We need the piece that slips over a bicycle's lamp blade and carries an oil lamp. The blade is upright, 3 mm thick and 19 to 22 mm wide.

Origin: the back face of the bracket's foot plate, x forward, z up from the middle of your part. The foot plate is 1.5 mm thick and forms the front of the blade's space. You must fasten to it permanently, using its two upright edges, 30 mm apart and free from z = -18 to z = 11.

Behind the blade lies a bowed spring leaf, 0.4 mm thick and 20.4 mm wide, with ears that hook over the two ends of a back 48 mm high. An M3 x 8 thumb screw at z = 0 comes from behind and presses leaf and blade forward with about 300 N, so that a 20 N pull does not move the lamp. That force also tries to part you from the foot plate. Rain, grit, 30,000 a year.

With the foot plate as its front wall, the socket need only be a channel. It is folded from 1.2 mm DC01 steel in a progressive die.

The channel is 22.4 mm wide inside, 0.4 mm more than the widest blade, and 4.4 mm deep. Blade and leaf take 3.4 mm of that, so 1 mm is left for the leaf's bow. The back is 48 mm high to suit the leaf's ears.

Flanges beside the channel lie on the foot plate, and over 29 mm of height they fold round its edges, with 6 mm of flat on the far side. The die leaves these folds standing forward at a right angle. They are closed only when the foot plate lies between them, since it is 35.6 mm wide above and below and could not slide into closed ones. The screw's 300 N puts 150 N on each fold, which is shared along the whole 29 mm. No weld is needed.

Across the back the screw gives about 300 x 22.4 / 8 = 840 N mm, or 73 MPa if the full height shares it, and more close to the screw.

A collar drawn 1.1 mm outward round the hole makes the M3 thread 2.3 mm long, nearly twice the bare sheet.

CAD program (OpenSCAD, mm):

```openscad
// Socket, with its folds closed round the foot plate; they leave the die open at a right angle.

$fn = 96;

PLATE = 0.8;
MOUNT_T = 1.2;
FOOT_T = 1.5;
SCREW_D = 3;
TAP_COLLAR = 1.1;
FOOT_W = 30;
SOCKET_Z = 21.5;
SOCKET_H = 48;
FOLD_Z = 18;
FOLD_H = 29;
FOLD_W = 6;
BLADE_W = 22;  // the flat lamp blade of a bicycle, 19 to 22 x 3
BLADE_T = 3;
SLOT_W = BLADE_W + 0.4;
SLOT_D = BLADE_T + 1.4;

y = SLOT_W / 2;
back = -SLOT_D - MOUNT_T;
outside = PLATE + MOUNT_T;  // outside radius of the bends
eps = 0.01;

// points of an arc about c, from angle a to angle b
function arc(c, r, a, b) =
    let (n = ceil($fn * abs(b - a) / 360))
    [for (i = [0:n]) let (t = a + (b - a) * i / n) c + r * [cos(t), sin(t)]];

// half of the channel, with its foot
module channel() {
    slot_bend = [-SLOT_D + PLATE, y - PLATE];
    foot_bend = [-outside, y + outside];

    linear_extrude(SOCKET_H, center = true)
        polygon(concat(
            [[back, -eps]],
            arc(slot_bend, outside, 180, 90),
            arc(foot_bend, PLATE, -90, 0),
            [[-MOUNT_T, FOOT_W / 2], [0, FOOT_W / 2]],
            arc(foot_bend, outside, 0, -90),
            arc(slot_bend, PLATE, 90, 180),
            [[-SLOT_D, -eps]]
        ));
}

// the foot's edge, folded back round the plate
module fold() {
    bend = [FOOT_T / 2, FOOT_W / 2];

    translate([0, 0, FOLD_Z - SOCKET_Z])
        linear_extrude(FOLD_H, center = true)
            polygon(concat(
                arc(bend, FOOT_T / 2 + MOUNT_T, 180, 0),
                [
                    [FOOT_T + MOUNT_T, FOOT_W / 2 - FOLD_W],
                    [FOOT_T, FOOT_W / 2 - FOLD_W]
                ],
                arc(bend, FOOT_T / 2, 0, 180),
                [[0, FOOT_W / 2 - eps], [-MOUNT_T, FOOT_W / 2 - eps]]
            ));
}

// a collar drawn out of the sheet's face, round a thread
module collar() {
    translate([back + eps, 0, 0])
        rotate([0, -90, 0])
            cylinder(d = SCREW_D + MOUNT_T, h = TAP_COLLAR + eps);
}

// the thread for the clamp screw
module thread() {
    rotate([0, -90, 0])
        cylinder(d = SCREW_D, h = -2 * back);
}

difference() {
    union() {
        for (side = [0, 1])
            mirror([0, side, 0]) {
                channel();
                fold();
            }
        collar();
    }
    thread();
}
```
